Places 1, 3, 5 and 7 of an RJ45 jack each need one of these, so 400,000 a year. It links a plug's blade to a circuit board and must press with about 1 N or more after many matings. The datum is the centre of its 0.85 mm solder hole on the board's top face; the board is 1.0 thick.

A plastic shelf 0.15 to 1.15 mm above the board has a hole 0.75 wide and 0.5 long to hold it. The plug comes from the front, stops 5.0 ahead of the hole, and pushes the contact down 0.6 to 0.8 up to 6.7 ahead. The jack's floor is 1.15 below the board's top, with a slot 0.56 wide that runs from 3.8 to 9.4 ahead and up to 3.1 down. Neighbouring contacts stand 1.02 to either side, their holes 1.2 further back, and there is 5.5 of height above the board.

A straight arm 6.7 long and 0.5 thick, pushed down 0.7, would see 3 x 110,000 x 0.5 x 0.7 / (2 x 6.7²) = 1,290 MPa. No bronze bears that. The contact therefore rises from the shelf, turns over in an arch that tops out 4.1 above the board and comes down again before it runs forward, which makes the spring about two thirds longer.

It is phosphor bronze, blanked from strip, formed on a multi-slide and gold plated. Bends have a 1.0 inside radius, two thicknesses. The arm slopes 11 degrees down to the front, then a 35 degree lead-in takes the tip under the floor, so that the plug cannot catch it.

The arm is 0.45 wide for its slot and widens to 0.75 in the arch, where the pitch still leaves 0.27 between neighbours. Barbs of 0.04 a side grip the shelf, and ears 1.05 wide stop on its top. The force, estimated at 1.4 to 1.8 N, wants measuring.

CAD program (CadQuery, mm):

```python
"""Jack contact. It stands free, 0.6 to 0.8 into the plug's blade; the highest blade gets 1 N at least, the usual one 1.4 to 1.8 N.

The front is toward -X and up is +Z. The centre of the solder hole on the board's top face is at (-3.2, 0, 3.25)."""

from math import cos, radians, sin, tan
import cadquery as cq

GAP = 0.1
FRONT = -16.6
BOARD_Z = 2.25
BOARD_T = 1
BOARD_TOP = BOARD_Z + BOARD_T
SHELF_Z = (3.4, 4.4)
SOLDER_X, SOLDER_LOW, ELBOW_X, ELBOW_Z, FREE_Z = (-3.2, -2), BOARD_Z - 0.4, -9.9, (3.05, 3.25), 1.7
CONTACT_W, CONTACT_T, CONTACT_R, ARCH_W, ARCH_TOP = 0.45, 0.5, 1, 0.75, 7.1
ARCH_SPAN, TAPER_X = 2 * CONTACT_R + CONTACT_T, (-3.75, -3.25)  # the arm widens, counted from its pin
EAR_W, EAR_H, BARB, BARB_Z = 1.05, 0.4, 0.04, (3.7, 4.1)
ARM_SLOPE, LEAD_IN = 11, 35  # a mated RJ45 contact slopes 13 to 24 degrees


def mirrored(half):
    """A line or outline from its half, about the first axis."""
    return [*half, *[(u, -v) for u, v in reversed(half)]]


def arm_side(row, side):
    """One edge of a contact's arm in x and z, above (side 1) or below (side -1) its middle line: riser, elbow, and the
    lead-in that ends under the jack's floor."""
    riser, elbow, off = SOLDER_X[row] - ARCH_SPAN, ELBOW_Z[row], side * CONTACT_T / 2
    slope, lead, middle = radians(ARM_SLOPE), radians(LEAD_IN), radians((ARM_SLOPE + LEAD_IN) / 2)
    miter = off / cos((lead - slope) / 2)
    x = riser - off
    return [(x, elbow + (x - ELBOW_X) * tan(slope) + off / cos(slope)),
            (ELBOW_X - miter * sin(middle), elbow + miter * cos(middle)),
            (ELBOW_X - (elbow - FREE_Z) / tan(lead) - off * sin(lead), FREE_Z + off * cos(lead))]


def leg_side():
    """One edge of a contact's leg in z and y: pointed pin, barb, and the ear that is pressed home on the shelf."""
    pin, leg, ear, top = CONTACT_W / 2, ARCH_W / 2, EAR_W / 2, SHELF_Z[1]
    return [(SOLDER_LOW, pin - 0.08), (SOLDER_LOW + 0.3, pin), (BOARD_TOP, pin), (SHELF_Z[0] + GAP, leg), (BARB_Z[0], leg),
            (BARB_Z[1], leg + BARB), (BARB_Z[1], leg), (top, leg), (top, ear), (top + EAR_H, ear), (top + EAR_H, leg)]


def corner(point):
    """Selector of the edge across the strip at a point in x and z."""
    return cq.selectors.NearestToPointSelector((point[0], 0, point[1]))


row = 0

pin, half_t = SOLDER_X[row], CONTACT_T / 2
riser, crown = pin - ARCH_SPAN, pin - ARCH_SPAN / 2
spring = ARCH_TOP - ARCH_SPAN / 2
upper, lower = arm_side(row, 1), arm_side(row, -1)

# bent strip: arch, arm and lead-in
strip = (
    cq.Workplane("XZ")
    .moveTo(pin + half_t, SHELF_Z[1])
    .lineTo(pin + half_t, spring)
    .threePointArc((crown, ARCH_TOP + half_t), (riser - half_t, spring))
    .lineTo(*upper[0])
    .lineTo(*upper[1])
    .lineTo(*upper[2])
    .lineTo(*lower[2])
    .lineTo(*lower[1])
    .lineTo(*lower[0])
    .lineTo(riser + half_t, spring)
    .threePointArc((crown, ARCH_TOP - half_t), (pin - half_t, spring))
    .lineTo(pin - half_t, SHELF_Z[1])
    .close()
    .extrude(ARCH_W / 2, both=True)
    .edges(corner(upper[0]) + corner(lower[1]))
    .fillet(CONTACT_R)
    .edges(corner(lower[0]) + corner(upper[1]))
    .fillet(CONTACT_R + CONTACT_T)
)

taper = (
    cq.Workplane("XY")
    .polyline([(FRONT, CONTACT_W / 2), (pin + TAPER_X[0], CONTACT_W / 2), (pin + TAPER_X[1], ARCH_W / 2), (FRONT, ARCH_W / 2)])
    .close()
    .extrude(ARCH_TOP)
)

leg = (
    cq.Workplane("YZ", origin=(pin, 0, 0))
    .polyline([(y, z) for z, y in mirrored(leg_side())])
    .close()
    .extrude(CONTACT_T / 2, both=True)
)

result = strip.cut(taper).cut(taper.mirror("XZ")).union(leg)
```
